In a circuit breaker's drive, a crank turns 160 degrees and swings a slotted arm through 90; this part sits on the crank's pin and slides in the arm's slot, passing on up to 1.3 kN. From the crank's face, the hardened 10 mm pin stands out 12 mm (the last 1 mm is chamfered), the arm (5 mm thick, 450 HB steel, slot 15.2 mm wide) lies between 7 and 12 mm, and over part of the travel a fixed plate stands at 16 mm. Each operation slides the part 19 mm out along the slot and back while it turns 70 degrees on the pin, at a crank speed of about 30 degrees a second up to mid travel, where a spring on the arm's spindle passes dead centre and throws arm and crank to the end in a fraction of a second; it has to stay in place by itself at -25 to 40 °C for 30 years, and the yearly need is 2,000.

A bare round pin would touch the slot's side along a line and wear it. The block puts a flat there instead: about 11.7 mm long on the 5 mm arm, so 1,300 / (11.7 x 5) = 22 MPa. On the pin the load stays level with the arm, at the block's outer end. Some 4 mm of full pin lies there, and 1,300 / (10 x 4) = 33 MPa, against a yield point of about 140 MPa. Both partners are hard steel, and the movement is slow while the crank pushes against the spring; only the spring's throw is quick, and it is short. That suits tin bronze CuSn12.

It is turned from 19 mm diameter with a reamed 10.1 mm bore. Four flats are then milled, 15 mm across, which leaves 0.1 mm on each side of the slot. With four, it fits in any quarter turn.

The flats are only 5.2 mm long. The rest stays round at 19 mm, wider than the slot, and this shoulder fills the 7 mm between crank and arm with 0.2 mm of play at each face. So the block can't leave the slot in either direction, and needs no clip.

The part in OpenSCAD (millimetres):

```openscad
// Die block.
// Turns on the crank's pin, and slides in the slotted arm.
// z = 0 is the end in the arm, 12 mm from the crank's face; z runs towards the crank.

$fn = 96;

CAM_T = 5;
DRIVE_CRANK_Y = 264;
SLOTTED_ARM_Y = 276;

DIE_D = 19;
DIE_SQUARE = 15;
DIE_LONG = SLOTTED_ARM_Y - DRIVE_CRANK_Y - 0.2;
DIE_FLATS = CAM_T + 0.2;
DIE_BORE = 10.1;

eps = 0.01;

// Four flats milled on a shaft.
module squared(flats, z0, z1) {
    translate([0, 0, z0])
        linear_extrude(z1 - z0)
            difference() {
                square(40, center = true);
                square(flats, center = true);
            }
}

// A washer, spacer or bush.
module ring(bore, outer, long) {
    difference() {
        cylinder(d = outer, h = long);
        translate([0, 0, -eps])
            cylinder(d = bore, h = long + 2 * eps);
    }
}

module die_block() {
    difference() {
        ring(DIE_BORE, DIE_D, DIE_LONG);
        squared(DIE_SQUARE, -eps, DIE_FLATS);
    }
}

die_block();
```
